Please draw a flapping wing for a model horse, 30 a year. Its hinge axis runs lengthways; x is measured along it toward the tail, from the line of the horse's post.

A lug on the body, 4.8 mm across, fills x = −11.6 to 1.6 and takes a steel pin, 2 mm across and 20 mm long. The pin turns in the lug. The body's face is 2.8 mm inboard of the hinge. A window in it, from x = 1.6 to 5.4, opens from 6 mm below hinge height to 4 mm above.

Behind the window, the tail has a finger 6 mm thick, centred 8.8 mm inboard of the hinge. It presses down and must raise the wing through 54°; the wing falls back by its own weight. The other wing works from the opposite side of that centre plane. Show at least 50 mm of wing outboard. Indoor use, light handling.

The finger pushes down inside the body, so the wing needs a lever on the inner side of its hinge. This one reaches about 8 mm in, far enough to lie under the finger but short of the centre plane, so the two wings' levers never touch. It is 3 mm wide and passes through the window with 0.4 mm on each side.

Two knuckles, each 3 mm long, straddle the lug with 0.4 mm of play at each end. Their 2.2 mm bores are glued to the steel pin. A short rib backs the lever on the blade's side.

The blade reaches about 55 mm out at its rounded tip, with a notched feather edge. At 2.4 mm thick it is light, but it won't stand a hard knock. Its underside is level with the bottom of the knuckles. The wing can therefore be printed in PLA flat on that face, with the knuckles up.

The part in build123d (millimetres):

```python
"""Far wing."""

from math import acos, atan2, cos, degrees, dist, radians, sin
from build123d import *

GLUE = 0.2  # a glued seat over its pin or tenon
GAP = 0.4  # end play between pieces that move
LEAD = 0.4  # lead-in chamfer of bores and pins
WING_T = 2.4
WING_PIN_D = 2
KNUCKLE_R, KNUCKLE_L = 2.4, 3
LUG_X = (-11.6, 1.6)
LEVER_L, LEVER_TIP_R, WING_RIB_L = 7.3, 0.8, 9  # the wing's lever and the rib that backs it, from the hinge
FEATHER_R = 0.5
WING_EDGE = [(-13.8, 10), (-15.3, 18.8), (-12.4, 30.4), (-9.6, 40.5), (-6.3, 47), (0.8, 55.6)]  # leading edge, from the hinge
FEATHER_TIPS = [(3.6, 53.4), (5.4, 50.4), (6.6, 47.2), (7.3, 43.8), (7.7, 40.4), (8.1, 37), (8.1, 33.5), (7.8, 30), (5.4, 25), (6.8, 20.5), (8.4, 16.3), (9.2, 11.8), (8, 6.5)]
FEATHER_CUT = (-1.5, -0.9)  # from midway between two tips to the notch between them


def polar(origin, radius, angle):
    return origin[0] + radius * cos(radians(angle)), origin[1] + radius * sin(radians(angle))


def bearing(a, b):
    return degrees(atan2(b[1] - a[1], b[0] - a[0]))


def offset_by(a, b, sign=1):
    return a[0] + sign * b[0], a[1] + sign * b[1]


LEVER_X = LUG_X[1] + GAP


def disc(d):
    with BuildSketch() as section:
        Circle(d / 2)
    return section.sketch


def bore(section, at, z0, z1, mouths=(0, 1)):
    """What a bore takes away between two heights, with a lead-in at the lower (0) and the upper (1) mouth."""
    with BuildPart() as tool:
        extrude(Pos(*at, z0) * section, amount=z1 - z0)
        if 0 in mouths:
            extrude(Pos(*at, z0 + LEAD) * section, amount=LEAD, dir=(0, 0, -1), taper=-45)
        if 1 in mouths:
            extrude(Pos(*at, z1 - LEAD) * section, amount=LEAD, taper=-45)
    return tool.part


def link(a, width_a, b, width_b):
    """A bar with round ends about two points."""
    side = degrees(acos((width_a - width_b) / 2 / dist(a, b)))
    way = bearing(a, b)
    rim_a = [polar(a, width_a / 2, way + turn) for turn in (side, 180, -side)]
    rim_b = [polar(b, width_b / 2, way + turn) for turn in (-side, 0, side)]
    with BuildSketch() as bar:
        with BuildLine():
            ThreePointArc(*rim_a)
            Line(rim_a[2], rim_b[0])
            ThreePointArc(*rim_b)
            Line(rim_b[2], rim_a[0])
        make_face()
    return bar.sketch


def make_near_wing():
    """Its hinge is the x axis, and its underside lies at z = KNUCKLE_R."""
    front, rear, root = LUG_X[0] - GAP - KNUCKLE_L, LEVER_X + KNUCKLE_L, KNUCKLE_R + GAP
    tips = [WING_EDGE[-1], *FEATHER_TIPS]
    feathers = [p for a, b in zip(tips, tips[1:]) for p in (a, offset_by(((a[0] + b[0]) / 2, (a[1] + b[1]) / 2), FEATHER_CUT))]
    with BuildPart() as part:
        with BuildSketch(Plane.XY.offset(KNUCKLE_R - WING_T)) as blade:
            with BuildLine():
                Spline(*WING_EDGE)
                Polyline(*feathers, tips[-1], (rear, root), (front, root), WING_EDGE[0])
            make_face()
            fillet([v for v in blade.vertices() if v.Y > root + 1], FEATHER_R)
        extrude(amount=WING_T, dir=(0, 0, 1))
        with BuildSketch(Plane.YZ.offset(front)):
            Circle(KNUCKLE_R)
            with Locations((-KNUCKLE_R / 2, KNUCKLE_R)):
                Rectangle(KNUCKLE_R / 2 + root, WING_T, align=(Align.MIN, Align.MAX))
        extrude(amount=KNUCKLE_L)
        with BuildSketch(Plane.YZ.offset(LEVER_X)):
            add(link((0, 0), 2 * KNUCKLE_R, (-LEVER_L, KNUCKLE_R - LEVER_TIP_R), 2 * LEVER_TIP_R))
            add(link((0, 0), 2 * KNUCKLE_R, (WING_RIB_L, KNUCKLE_R - WING_T / 2), WING_T))
        extrude(amount=KNUCKLE_L, dir=(1, 0, 0))
        add(Plane.YZ * bore(disc(WING_PIN_D + GLUE), (0, 0), front, rear, mouths=(0,)), mode=Mode.SUBTRACT)
    return part.part


with BuildPart() as part:
    add(mirror(make_near_wing(), Plane.XY, mode=Mode.PRIVATE))

result = part.part
```
